The robot stands on one soft suction cup, and this part backs the cup's rubber from above. Heights count from the rubber's upper face, radii from the cup's axis.

Below lies the rubber, with pads on the glass between 67 and 91 mm diameter, under a flush metal ring. A carrier under the rubber meets this part at height 0 on five bosses of 9 mm: one at the centre, four at radius 19 mm. M4 screws pass through the outer four into the spindle. The centre boss holds an air filter, 6 mm across, which must stay in place while air passes upward.

Above sits the spindle's 50 mm flange, with an O-ring of 46 mm bore and 1.5 mm cord that seals against this part. The robot's base turns 12.5 mm above the rubber. The vacuum pulls 500 N, and a steep panel adds 3.5 N m of tilt. Any bending here lifts the brushes. Make 2,000 a year.

Bending is what counts, because the pads lie far outside the 50 mm flange that holds the part. A flat disc of 5052 aluminium, 3 mm thick and 92 mm across, covers the whole ring of pads. Aluminium is roughly ten times as stiff as a glass-filled plastic disc of the same thickness.

The shape is flat with round holes, so it is cut by laser, with no tool to pay for at 2,000 a year. Tumbling takes off the burrs. The plain sheet face is also the O-ring's sealing face, so there is no groove to machine.

Four 4.5 mm holes clear the M4 screws. The centre hole is 5.2 mm: it passes the air but holds back the 6 mm filter. At 3 mm the disc leaves 9.5 mm to the turning base.

The part in CadQuery (millimetres):

```python
"""Main gland. A stiff disc over the whole ring of pads.
Z counts from the lip of the slack cup, so the rubber's upper face, height 0 in the brief, is at Z = 9.5."""

import cadquery as cq

FILTER_OPENING = 5.2
MAIN_SCREW_R = 19
MAIN_SEAT = 7
MAIN_WEB = 2.5
GLAND_D = 92
SPINDLE_Z = 12.5

gland = (
    cq.Workplane("XY", origin=(0, 0, MAIN_SEAT + MAIN_WEB))
    .circle(GLAND_D / 2)
    .circle(FILTER_OPENING / 2)
    .polarArray(MAIN_SCREW_R, 0, 360, 4)
    .circle(4.5 / 2)
    .extrude(SPINDLE_Z - MAIN_SEAT - MAIN_WEB)
)

result = gland
```
